Foot of the vertical lift on a robot's forearm. It holds the ball screw's thrust bearings and the column that guides the lift. Datum: screw axis, forearm's top z = 0; tool shaft at x = −94.

- Forearm: 50 mm bore, 8 deep; M5 threads at (−62, ±38), (−28, ±38), (20.5, −38); 5 mm dowel at (−45, −36).
- Two bearings 12 × 28 × 8, stacked, top at z = 9.8, loaded both ways. Their cap: four M3 on 36 from 45°.
- Column, foot at z = 10: M5 from below at (−33, 22), (−4, 32), (18, 32); 5 mm dowels at (−64.5, 20), (7, 32).
- Free way down: carriage x −71.5 to −25.5, y −24.5 to 10.4; rail x −58 to −38, up to y = 15.
- Load: 500 N along the screw; in an overrun 3 kN upward at the tool shaft.

150 a year.

The moving carriage needs a hole just where a plain plate would be solid, so the base becomes a fork. Its prongs pass on both sides of rail and carriage, 2 mm clear of the carriage's side.

A 10 mm plate is too thin for 16 mm of bearings. The seat therefore continues down into a spigot, 9 mm long, which also centres the base in the forearm. A lip 2.8 mm thick closes the seat below. It is 16.2 mm deep, so on bearings of full width a 0.3 mm shim stands 0.1 mm out. A narrower pair is measured and gets a thicker shim that stands out as far, so the cap clamps them whatever their width.

In an overrun, 3 kN acts 120 mm in front of the base's rear edge. If the column's foremost screw, 59 mm from that edge, took it alone, it would see 3 × 120 / 59 = 6.1 kN, some 430 MPa, which class 8.8 bears. The screws into the forearm see less.

The base is milled from 6061. Spigot, fork, screw and dowel holes are cut from below, the bearing seat and its cap's threads from above. The column's screw heads are sunk 5.5 mm, clear of the forearm.

The part in CadQuery (millimetres):

```python
"""Lift base."""

import cadquery as cq

FIT = 0.03  # a pilot is this much under its bore
PRESS = 0.02  # a seat is this much under the ring or pin that is pressed into it
LEAD = 0.5  # lead-in chamfer
PITCH = {3: 0.5, 4: 0.7, 5: 0.8, 6: 1.0, 8: 1.25}
CLEAR = {3: 3.4, 4: 4.5, 5: 5.5, 6: 6.6, 12: 13.5}
HEAD_ROOM = {3: 6.5, 4: 8, 5: 10, 6: 11, 12: 20}


def pair(x, y):
    return [(x, y), (x, -y)]


def shifted(spots, x, y=0):
    return [(u + x, v + y) for u, v in spots]


MOTOR_LIFT_PILOT = 50
B7001 = (12, 28, 8)
DOWEL = 5
DOWEL_L = 12
WINDOW_R = 6
LIFT_X = 94  # ball screw behind the quill
LIFT_FRONT, LIFT_REAR, LIFT_W, LIFT_T, LIFT_LIP, LIFT_SPIGOT = -70, 26.5, 88, 10, 23, 9
LIFT_SCREWS, LIFT_DOWEL = pair(-62, 38) + pair(-28, 38) + [(20.5, -38)], (-45, -36)  # the dowel clocks the lift to the quill
LIFT_CAP_CIRCLE = 36
CAP_SHIM, NIP = 0.3, 0.1  # a shim over the thrust pair is picked to stand out of the seat, so that the cap clamps rings of any width
RAIL_WIDE = 20
SLIDER_HIGH = 30
RAIL_X, RAIL_Y, RAIL_SHOULDER, RAIL_PLAY = 46, 15, 3, 2  # its seat from the quill, the edge that it lies against, its gap in the lift's base
COLUMN_SCREWS = [(61, 22), (90, 32), (112, 32)]
COLUMN_DOWELS = [(29.5, 20), (101, 32)]
COLUMN_SUNK = 5.5
CHEEK_T = 9
CHEEK_SHIM = 0.5

CHEEK_Y = RAIL_Y - SLIDER_HIGH - CHEEK_SHIM
FORK_Y = CHEEK_Y - CHEEK_T - RAIL_PLAY


def lift_base_outline():
    """A fork: rail, block and the carriage's cheek reach down between its prongs."""
    y, rail, root = LIFT_W / 2, RAIL_X - LIFT_X, -MOTOR_LIFT_PILOT / 2
    near, far, behind, half = FORK_Y, RAIL_Y - RAIL_SHOULDER, RAIL_Y + RAIL_PLAY, RAIL_WIDE / 2 + RAIL_PLAY
    return [
        (LIFT_REAR, -y, WINDOW_R),
        (LIFT_REAR, y, WINDOW_R),
        (LIFT_FRONT, y, WINDOW_R),
        (LIFT_FRONT, far, 1),
        (rail - half, far, 1),
        (rail - half, behind, 3.5),
        (rail + half, behind, 3.5),
        (rail + half, far, 1),
        (root, far, 3.5),
        (root, near, 3.5),
        (LIFT_FRONT, near, 1),
        (LIFT_FRONT, -y, WINDOW_R),
    ]


LIFT_CAP_THREAD, THRUST_SEAT = 7, 2 * B7001[2] + CAP_SHIM - NIP

bottom = cq.Workplane("XY")
top = cq.Workplane("XY", origin=(0, 0, LIFT_T))

# Plate, its corners (x, y, r) rounded
corners = lift_base_outline()
base = cq.Workplane("XY").polyline([(x, y) for x, y, r in corners]).close().extrude(LIFT_T)
for x, y, r in corners:
    base = base.edges(cq.selectors.NearestToPointSelector((x, y, LIFT_T / 2))).fillet(r)

# Spigot
spigot = (
    cq.Workplane("XY")
    .circle((MOTOR_LIFT_PILOT - FIT) / 2)
    .extrude(-LIFT_SPIGOT)
    .faces("<Z")
    .chamfer(LEAD)
)
base = base.union(spigot)

# Thrust bearing seat, with its lead-in and lip
base = (
    base.copyWorkplane(top)
    .pushPoints([(0, 0)])
    .cskHole(B7001[1], B7001[1] + 2 * LEAD, 90, THRUST_SEAT)
    .copyWorkplane(top)
    .pushPoints([(0, 0)])
    .hole(LIFT_LIP)
)

# Column screws, sunk from below, and column dowels
column_screws = shifted(COLUMN_SCREWS, -LIFT_X)
base = (
    base.copyWorkplane(bottom)
    .pushPoints(column_screws)
    .circle(HEAD_ROOM[5] / 2)
    .cutBlind(COLUMN_SUNK)
    .copyWorkplane(bottom)
    .pushPoints(column_screws)
    .circle(CLEAR[5] / 2)
    .cutBlind(LIFT_T)
    .copyWorkplane(bottom)
    .pushPoints(shifted(COLUMN_DOWELS, -LIFT_X))
    .circle((DOWEL + PRESS) / 2)
    .cutBlind(LIFT_T)
)

# Dowel hole: reamed, and drilled a little deeper
reamed = DOWEL - PRESS
base = (
    base.copyWorkplane(bottom)
    .pushPoints([LIFT_DOWEL])
    .circle(reamed / 2)
    .cutBlind(DOWEL_L / 2)
    .copyWorkplane(bottom)
    .pushPoints([LIFT_DOWEL])
    .circle(round(reamed - 0.2, 1) / 2)
    .cutBlind(DOWEL_L / 2 + 1)
    .edges(cq.selectors.NearestToPointSelector((*LIFT_DOWEL, 0)))
    .chamfer(0.3)
)

# Lift screws
base = (
    base.copyWorkplane(bottom)
    .pushPoints(LIFT_SCREWS)
    .circle(CLEAR[5] / 2)
    .cutBlind(LIFT_T)
)

# Cap screws: blind threads, drilled three pitches deeper
base = (
    base.copyWorkplane(top)
    .polarArray(LIFT_CAP_CIRCLE / 2, 45, 360, 4)
    .hole(3, LIFT_CAP_THREAD)
    .copyWorkplane(top)
    .polarArray(LIFT_CAP_CIRCLE / 2, 45, 360, 4)
    .hole(3 - PITCH[3], LIFT_CAP_THREAD + 3 * PITCH[3])
)

result = base
```
